Wires that pass through a turning robot joint need a firm hold above its circuit board, so that no twist or pull reaches their plugs. Seen from the joint's axis, two posts with M3 threads stand at x −5.5, y ±44.7 mm, their tops 12 mm above the board. One bundle of wires, 4.3 mm thick, rises on the axis itself out of a turning tube, whose mouth ends 2.6 mm below the post tops. A second one, just as thick, rises at x 48.5, y −4 mm. Both are to be held with cable ties and may pull with 5 N. The wires' silicone skin cuts easily. 1,500 a year are needed.

Each bundle needs something upright to be tied to, and the posts offer only two screws. One strip of 1.5 mm stainless 304, laser-cut and bent, gives both; tumbling takes the sharp edges off before silicone touches them, and the steel needs no coat that could flake onto the board.

Two 7 mm wide arms run from the posts to a small middle piece beside the axis, which leaves the wires' way out of the tube free. From there a 5 mm wide arm reaches out to the second bundle.

At each end a tab 7.5 mm high is bent up. The bends are placed so that the tabs' outer faces lie 2.15 mm from the bundles' centres, half a bundle, and the ties pull the wires straight against them.

The long arm is the weak place: 5 N × 36.4 mm / 1.875 mm³ gives 97 MPa, under half of what 304 bears before it yields.

The part in CadQuery (millimetres):

```python
"""Large wire bridge."""

from math import atan2, cos, radians, sin, sqrt, tan
import cadquery as cq

stator_d = 85
leg_r = 45
bridge_arm = (-4, 5)
bundle = 4.3
BRIDGE = 1.5
BRIDGE_X = -5.5
BRIDGE_WIDTH = 7
BRIDGE_TAB = 7.5
riser = stator_d / 2 + 6  # where the wires pass the motor


def tab(x, y, width, side):
    """A tab folded up from the flat's edge at x, outward to the given side. The inside radius is one thickness."""
    outside, s45 = 2 * BRIDGE, sin(radians(45))
    return (
        cq.Workplane("XZ", origin=(x, y, 0))
        .moveTo(0, 0)
        .threePointArc((side * outside * s45, outside * (1 - s45)), (side * outside, outside))
        .lineTo(side * outside, BRIDGE_TAB)
        .lineTo(side * BRIDGE, BRIDGE_TAB)
        .lineTo(side * BRIDGE, outside)
        .threePointArc((side * BRIDGE * s45, outside - BRIDGE * s45), (0, BRIDGE))
        .close()
        .extrude(width / 2, both=True)
    )


# The bus leads are tied to its two tabs, one over the axle and one over the port, so that no twist or pull reaches their plugs.
y, width = bridge_arm
edge = bundle / 2 + 2 * BRIDGE
tip = riser - edge
post_y = sqrt(leg_r ** 2 - BRIDGE_X ** 2)
posts = [(BRIDGE_X, -post_y), (BRIDGE_X, post_y)]

# the strip from post to post, bent at its two roots
r = BRIDGE_WIDTH / 2
root_x, root_y = edge + r, BRIDGE_WIDTH
lean = atan2(root_x - BRIDGE_X, post_y - root_y)
dx, dy = r * cos(lean), r * sin(lean)
strip = (
    cq.Workplane("XY")
    .moveTo(root_x + r, 0)
    .lineTo(root_x + r, root_y)
    .tangentArcPoint((root_x + dx, root_y + dy), relative=False)
    .lineTo(BRIDGE_X + dx, post_y + dy)
    .threePointArc((BRIDGE_X - dy, post_y + dx), (BRIDGE_X - dx, post_y - dy))
    .lineTo(edge, root_y - r * tan(lean / 2))
    .lineTo(edge, 0)
    .mirrorX()
    .extrude(BRIDGE)
)

arm = cq.Workplane("XY").center((edge + tip) / 2, y).rect(tip - edge, width).extrude(BRIDGE)

result = (
    strip.union(arm)
    .union(tab(edge, 0, width, -1))
    .union(tab(tip, y, width, 1))
    .cut(cq.Workplane("XY").pushPoints(posts).circle(3.2 / 2).extrude(BRIDGE))
)
```
